A robot charges by driving its nose against a dock with two sprung contacts, one above the other and 44 mm apart. Each contact lands on one bar of yours, at 48 V and 20 A. The contact may arrive 10 mm to either side and about 5 mm high or low.

The bars sit in pockets of a plastic block, which will be cut to your outline. The pocket's floor is 7 mm below the block's front face, and the bar has to stand slightly proud of that face. Two M5 x 12 screws from behind, 55 mm to each side of the middle, hold each bar, and one of them takes its lead. Each screw first passes through a 7 mm sleeve, and no screw may stand out in front. Leave a good insulating gap between the two bars. Indoor air, several dockings a day; 400 bars a year.

The bar is contact face and terminal in one, so it is plain copper, laser-cut from 8 mm plate, tumbled and tapped.

The thickness follows from the pocket: on a floor 7 mm deep, 8 mm stands 1 mm proud. It also gives the terminals their thread, tapped right through. After the sleeve, 5 mm of screw is left for the lead's lug and the bar, and the tip ends at least 3 mm behind the contact face.

A height of 22 mm leaves 11 mm above and below the contact's nominal line against 5 mm of error. It also leaves 22 mm between the two bars. The length is 152 mm, 21 mm beyond each terminal. Current is no issue: 20 A over 22 x 8 mm is 0.11 A/mm². The corners have 4 mm radii, which a cutter can also follow in the pocket.

CAD program (CadQuery, mm):

```python
"""Charging bar."""

import cadquery as cq


def pair(x, y=0):
    return [(x, y), (-x, y)]


BAR_L = 152
BAR_H = 22
BAR_T = 8
BAR_SCREW_X = 55

result = (
    cq.Workplane("XY")
    .box(BAR_L, BAR_H, BAR_T, centered=(True, True, False))
    .edges("|Z")
    .fillet(4)
    .faces(">Z")
    .workplane(origin=(0, 0, BAR_T))
    .pushPoints(pair(BAR_SCREW_X))
    .hole(5)
)
```
